Needed: a side screen for the sliding leg section of a clinic table, one for each side, 240 a year. It lies against a steel strip with three M5 threads in a level row, at 0, 175 and 335 mm toward the foot, and an M12 plunger screws through it into the same strip at 380 mm; the pad's underside is 15 mm above the row. With the slide closed it must screen the slide's tubes, 45 to 75 mm below the row as far as 427 mm, and a bearing block around 225 mm that hangs 139 mm below. At 538 mm it meets a cross strip, 23 to 51 mm below the row, that ties both screens together. It takes only knocks from knees and shoes.

Nothing loads this screen, so it is a flat 2 mm DC01 sheet, laser-cut and powder coated after it is welded to the cross strip. Without folds, the same piece fits either side.

Its outline follows what lies behind it. Toward the head end it hangs 188 mm below the screws, past the bearing block. From there the lower edge climbs steadily to 51 mm at the foot, flush with the cross strip. The bearing block sets how early it may climb: at the block's foot end, 244 mm along, the edge still hangs 142 mm below the screws, only 3 mm lower than the block. Beyond that only the slide's tubes need hiding. The higher edge also leaves room under the foot end when the section tilts down.

The deepest corner is at knee height, so it has a 105 mm radius. The top edge stops 2 mm short of the pad.

Three 5.5 mm holes take the M5 screws, and a 13.5 mm hole passes the plunger.

The model, in build123d:

```python
"""Leg skirt. Its origin lies over its foot end, at the frame's top."""

from build123d import *

TOP = 771
BOARD_T = 12
FOAM_T = 70
SKIN = 1
SEAT = TOP - SKIN - FOAM_T - BOARD_T  # where the pads lie on their frames
SKIRT_T = 2
CLEAR = {3: 3.4, 4: 4.5, 5: 5.5, 6: 6.6, 8: 9, 10: 11, 12: 13.5}  # clearance holes, ISO 273
FRAME_TUBE = (30, 30, 3)
FRAME_Z = SEAT - FRAME_TUBE[1] / 2
LEG_SKIRT_SCREWS = (345, 520, 680)
LEG_SKIRT_X, LEG_SKIRT_CHIN, LEG_SKIRT_R, LEG_SKIRT_END = (314, 883), (328, 450), 105, (622, 650)
SKIRT_TOP = SEAT - 2
KNOB_X = 725
INDEX_THREAD = 12


def rounded(*corners):
    """An outline through corners (x, y) or (x, y, radius)."""
    with BuildSketch() as outline:
        Polygon(*[c[:2] for c in corners], align=None)
        for c in corners:
            if len(c) > 2 and c[2]:
                fillet(outline.vertices().sort_by_distance((c[0], c[1], 0))[0], c[2])
    return outline.sketch


x0, top, low = LEG_SKIRT_X[0] - LEG_SKIRT_X[1], SKIRT_TOP - SEAT, LEG_SKIRT_END[0] - SEAT
chin = (LEG_SKIRT_CHIN[0] - LEG_SKIRT_X[1], LEG_SKIRT_CHIN[1] - SEAT, LEG_SKIRT_R)
with BuildPart() as skirt:
    with BuildSketch(Plane.XZ):
        add(rounded((x0, top, 3), chin, (0, low), (0, top, 5)))
        with Locations(*[(x - LEG_SKIRT_X[1], FRAME_Z - SEAT) for x in LEG_SKIRT_SCREWS]):
            Circle(CLEAR[5] / 2, mode=Mode.SUBTRACT)
        with Locations((KNOB_X - LEG_SKIRT_X[1], FRAME_Z - SEAT)):
            Circle(CLEAR[INDEX_THREAD] / 2, mode=Mode.SUBTRACT)
    extrude(amount=SKIRT_T / 2, both=True)

result = skirt.part
```
